Each of the two condenser lenses in an electron microscope needs one coil, which must give 1650 ampere-turns at 1.5 A from a 24 V supply. The coil lies in air in an iron yoke, in a ring-shaped room 90 mm in outside diameter and 28 mm high from the pole plate that closes it below; a 32 mm core passes through the middle, and the leads leave by a 6.5 mm hole in the outer wall at mid-height. One of the two lenses is baked at 200 °C with its current off; yearly need: 160 coils.

1650 ampere-turns at 1.5 A are 1100 turns. The heat falls as the copper section grows, so the coil uses nearly the whole room: 88 mm outside, 33 mm inside and 27 mm of the 28 mm of height.

That leaves a section of 27.5 × 27 = 742 mm². Copper wire of 0.71 mm fills 59% of it (1100 × 0.396 mm²), a close but possible winding. The mean turn is 190 mm long, so the wire measures 209 m and has about 9 Ω when cold. At 1.5 A it needs some 14 V of the 24 V and gives off about 20 W.

A coil of the full 28 mm would have no play in height: a ring wound slightly too high, or the lead from its innermost turn where it crosses the end face, would keep the pole plate off its seat. With its enamel that lead is about 0.8 mm thick, so the wound ring may measure 27 mm at most, lead apart; some 0.2 mm then stays free over the lead.

The bore clears the core by 0.5 mm all round, so the wound ring slips over it. The 1 mm gap outside is for potting, which fixes the coil and carries its heat to the iron. Enamel and resin must both bear the 200 °C bake.

The part in build123d (millimetres):

```python
"""Condenser coil."""

from functools import cache
from math import hypot
from build123d import *

HERE = Location()
CORE_D = 32
COIL_D = 88
COIL_H = 27  # at most: the room is 28 high, and the inner lead crosses the end face


def outline(points, plane=Plane.XY):
    """A sketch through (u, v) or (u, v, corner radius)."""
    with BuildSketch(plane) as sketch:
        with BuildLine():
            Polyline(*[p[:2] for p in points], close=True)
        make_face()
        for r in sorted({p[2] for p in points if len(p) > 2}):
            fillet([v for v in sketch.vertices() if any(p[2:] == (r,) and hypot(v.X - p[0], v.Y - p[1]) < 1e-4 for p in points)], r)
    return sketch.sketch


def revolved(points, at=HERE, mode=Mode.ADD):
    """A profile of (radius, z) turned about z."""
    with Locations(at):
        add(Solid.revolve(outline(points, Plane.XZ).face(), 360, Axis.Z), mode=mode)


def stepped(z0, *steps, hole=0, edge=0, at=HERE):
    """A turned shape from z0 through steps of (diameter, up to z), with both ends chamfered by edge."""
    points, z = [], z0
    for d, to in steps:
        points, z = points + [(d / 2, z), (d / 2, to)], to
    if edge:
        (r0, _), (r1, _) = points[0], points[-1]
        points = [(r0 - edge, z0), (r0, z0 + edge), *points[1:-1], (r1, z - edge), (r1 - edge, z)]
    revolved([(hole / 2, z0), *points, (hole / 2, z)], at)


@cache
def make_condenser_coil():
    with BuildPart() as coil:
        stepped(0, (COIL_D, COIL_H), hole=CORE_D + 1)
    return coil.part


result = make_condenser_coil()
```
